A tracked robot's two front idlers turn on one cross-shaft. All distances are from the robot's middle plane and apply to both sides.

- Two side plates support the shaft in 3.2 mm holes, from 27.5 to 30.5 mm.
- An idler turns on it from 30.7 to 46.4 mm, in a 3.2 mm bore.
- A soft push-on cap keeps the idler on. Its blind bore, 2.9 mm, runs from 46.6 to 50 mm.
- Each track pulls 6 N to the rear at 45 mm. The idler must not lean noticeably, or the track runs off.
- The shaft is pushed in from one side, through both plates.
- Used indoors and handled by pupils. 3,000 a year.

The idlers hang outside their supports, so stiffness decides the material. With 6 N at 14.5 mm outside the plate, the bending moment is 87 N·mm. In a 3 mm round bar that gives 87 / 2.65 = 33 MPa, which is low for steel. The bar bends by about 0.06 mm at the track's middle. An acetal rod of the same size, some 75 times less stiff, would bend by about 4 mm and let the track run off.

I take bright bar of 3 mm as it comes. The idlers' 3.2 mm bores turn freely on it, and it stretches the caps by 0.1 mm. The length is 100 mm, so that it fills both caps to the bottom.

Free-cutting steel suits a part that is only cut off and chamfered. The 0.3 mm chamfers lead it through the plates and into the caps. The ends stay plain, because the soft caps grip them without a groove. Nickel plating keeps rust off in pupils' hands.

CAD program (build123d, mm):

```python
"""Front axle, drawn along z from one end; the robot's middle plane is at z = 50."""

from build123d import *

LEAD_IN = 0.3
SHAFT_D = 3  # bright bar as it comes
AXLE_L = 100  # its plain ends lie in the soft caps, which go on and off with about 30 N


def outline(plane, *corners):
    with BuildSketch(plane) as sketch:
        Polygon(*corners, align=None)
    return sketch.sketch


def chamfered_bar(d, length, end_d):
    r, edge = d / 2, (d - end_d) / 2
    return outline(Plane.XZ, (0, 0), (r - edge, 0), (r, edge), (r, length - edge), (r - edge, length), (0, length))


with BuildPart() as axle:
    revolve(chamfered_bar(SHAFT_D, AXLE_L, SHAFT_D - 2 * LEAD_IN), Axis.Z)

result = axle.part
```
